- Finger handle of a circuit breaker 17.5 mm wide. Datum: its pivot axis and the case's middle plane; angles are from straight forward, up positive.
- Turns on a 2 mm pin between bosses 5.85 mm either side of the middle, from −44° (off) to +36° (on).
- Stops on the ends of the front wall, where a round opening of 8.85 mm radius cuts it. The wall's outer face is 5.0 mm forward of the axis below and 5.6 mm above.
- Round case cheeks, 8.75 mm in radius, start 4.0 mm either side of the middle. Round the pin's bosses they are hollow, out to 7.55 mm from the axis and to 7.5 mm either side of the middle.
- On one side a 1.2 mm wire link hooks in 5.3 mm from the axis, at 33° when off. On the other a return spring pushes a post 5.2 mm out, at 170° when off.
- A fixed boss, 5.6 mm across, stands 0.8 mm forward and 10.2 mm below.
- When off, a 1.4 mm hole 6.5 mm straight forward must run through.
- Up to 10 N at the tip; flame-retardant; 500,000 a year.

I mould the handle in one piece of PA6 V0, parted on its middle plane. A drum 16 mm across and 7.7 mm wide closes the opening between the cheeks, with 0.15 mm free on each side. The finger piece starts 9.0 mm from the axis, just outside the cheeks. It is 16.5 mm wide and reaches 15.6 mm out, and its flanks are cut to lie flat on the front wall at both stops.

The fixed boss comes within 7.4 mm of the axis, so over the arc that passes it the drum is cut back to 7.2 mm. This arc faces forward when the handle is on, and it lies inside the cheeks' rims. It leaves gaps of about 0.4 mm at its sides and 1.65 mm at the lower end of the front wall, all too narrow for a finger.

A solid drum would sink as it cools. It is cored from both sides to a 1.8 mm web and a 1.3 mm rim, with material left round the link's hole and the sealing hole. The hub runs on to 11.4 mm to keep the handle square on its pin. A 2 mm hole through the finger piece takes a tie.

CAD program (CadQuery, mm):

```python
"""Handle. Drawn with its lever along X."""

from math import atan2, cos, hypot, radians, sin, sqrt, tan
import cadquery as cq

DRAFT, RUN = 0.6, 0.06  # RUN: radial play of a pivot
HEIGHT, HALF, NOSE = 81, 8.75, 45
MID = HEIGHT / 2
FRONT_X, CROWN_X = 66.75, 68
HUB, CHEEK_R, DRUM_R, DRUM_HALF, KNOB_HALF = (62.4, 31.7), 8.75, 8, 3.85, 8.25
HANDLE_OFF, THROW, TIE_R, LOCK_R, LOCK_D = -44, 80, 11, 6.5, 1.4
RELIEF_R, RELIEF = 7.2, (-10, -75, -140)  # over these angles the drum is cut back, to pass a rivet's boss
CRANK_R, CRANK_LEAD = 5.3, 77  # switched on, the link stands 2.4 mm over centre
PIN_D = 2
PIN_BOSS_Z = 5.85
LINK_D = 1.2
POST_R = 0.9
HANDLE_POSTS = ((10.2, 140), (5.2, 170))


def polar(radius, angle):
    return radius * cos(radians(angle)), radius * sin(radians(angle))


def level(z, x=0, y=0):
    return cq.Workplane("XY", origin=(x, y, z))


def disc(radius, centre, z, height, draft=DRAFT):
    """A round boss with mould draft; it widens if the draft is negative."""
    top = radius - height * tan(radians(draft))
    return cq.Workplane(obj=cq.Solid.makeCone(radius, top, height, cq.Vector(*centre, z)))


def relief(z):
    """The sector over which the drum is cut back."""
    return level(z).polyline([(0, 0)] + [polar(2 * DRUM_R, angle) for angle in RELIEF[::-1]]).close()


def knob_section(z):
    """The lens of the knob at a height, with its tip rounded."""
    inset = z * tan(radians(DRAFT))
    flank_r, tip_r = 8.5 - inset, 1.8 - inset
    reach = sqrt((8.5 - 1.8) ** 2 - 5.7 ** 2)
    turn = atan2(5.7, reach)
    back, crown, end = [
        (10.3 + flank_r * cos(a), flank_r * sin(a) - 5.7) for a in (radians(120), radians(90), turn)
    ]
    return (
        level(z)
        .moveTo(*back)
        .threePointArc(crown, end)
        .threePointArc((10.3 + reach + tip_r, 0), (end[0], -end[1]))
        .threePointArc((crown[0], -crown[1]), (back[0], -back[1]))
        .close()
        .val()
    )


crank, lock = polar(CRANK_R, CRANK_LEAD), polar(LOCK_R, -HANDLE_OFF)
post_angle = HANDLE_POSTS[1][1] - HANDLE_OFF
post = polar(HANDLE_POSTS[1][0], post_angle)

# knob
handle = cq.Workplane(obj=cq.Solid.makeLoft([knob_section(0), knob_section(KNOB_HALF)], True))
handle = handle.cut(disc(CHEEK_R + 0.25, (0, 0), 0, KNOB_HALF, -DRAFT))
front_r = hypot(NOSE / 2, CROWN_X - FRONT_X) ** 2 / (2 * (CROWN_X - FRONT_X))
front = disc(front_r, (CROWN_X - front_r - HUB[0], MID - HUB[1]), 0, KNOB_HALF, -DRAFT)
for angle in (HANDLE_OFF, HANDLE_OFF + THROW):  # its flanks stop on the ends of the front
    handle = handle.cut(front.rotate((0, 0, 0), (0, 0, 1), -angle))

# drum
drum = (
    disc(DRUM_R, (0, 0), 0, DRUM_HALF)
    .cut(relief(0).extrude(DRUM_HALF, taper=-DRAFT))
    .union(disc(RELIEF_R, (0, 0), 0, DRUM_HALF))
    .union(level(0, 9.4 / 2).rect(9.4, 3.6).extrude(DRUM_HALF, taper=DRAFT))
)
handle = handle.union(drum)

# cored
web = [crank, lock, polar(LOCK_R * 1.2, -HANDLE_OFF), polar(CRANK_R * 1.5, CRANK_LEAD)]
rib = (
    level(0.9, DRUM_R / 2)
    .rect(DRUM_R, 2.2)
    .extrude(3, taper=DRAFT)
    .rotate((0, 0, 0), (0, 0, 1), post_angle)
)
core = (
    disc(DRUM_R - 1.3, (0, 0), 0.9, 3, -DRAFT)
    .cut(relief(0.9).offset2D(1.3, "intersection").extrude(3, taper=DRAFT))
    .union(disc(RELIEF_R - 1.3, (0, 0), 0.9, 3, -DRAFT))
    .cut(disc(2.1, (0, 0), 0.9, 3))
    .cut(disc(1.7, crank, 0.9, 3))
    .cut(disc(1.7, lock, 0.9, 3))
    .cut(level(0.9).polyline(web).close().extrude(3, taper=DRAFT))
    .cut(rib)
)
handle = handle.cut(core)

handle = handle.union(disc(2, (0, 0), DRUM_HALF, PIN_BOSS_Z - 0.15 - DRUM_HALF))
handle = handle.cut(level(KNOB_HALF, 10.6).ellipse(3.1, 1.6).extrude(-0.8))
handle = handle.union(handle.mirror("XY"))

handle = handle.union(disc(1.6, crank, DRUM_HALF, 1.7))  # crank boss
handle = handle.union(disc(POST_R, post, DRUM_HALF, 1.8).mirror("XY"))  # spring post

holes = (
    level(0)
    .circle(PIN_D / 2 + RUN)
    .moveTo(*crank)
    .circle(LINK_D / 2 + RUN)
    .moveTo(*lock)
    .circle(LOCK_D / 2)
    .moveTo(TIE_R, 0)
    .circle(1)
    .extrude(HALF, both=True)
)
result = handle.cut(holes)
```
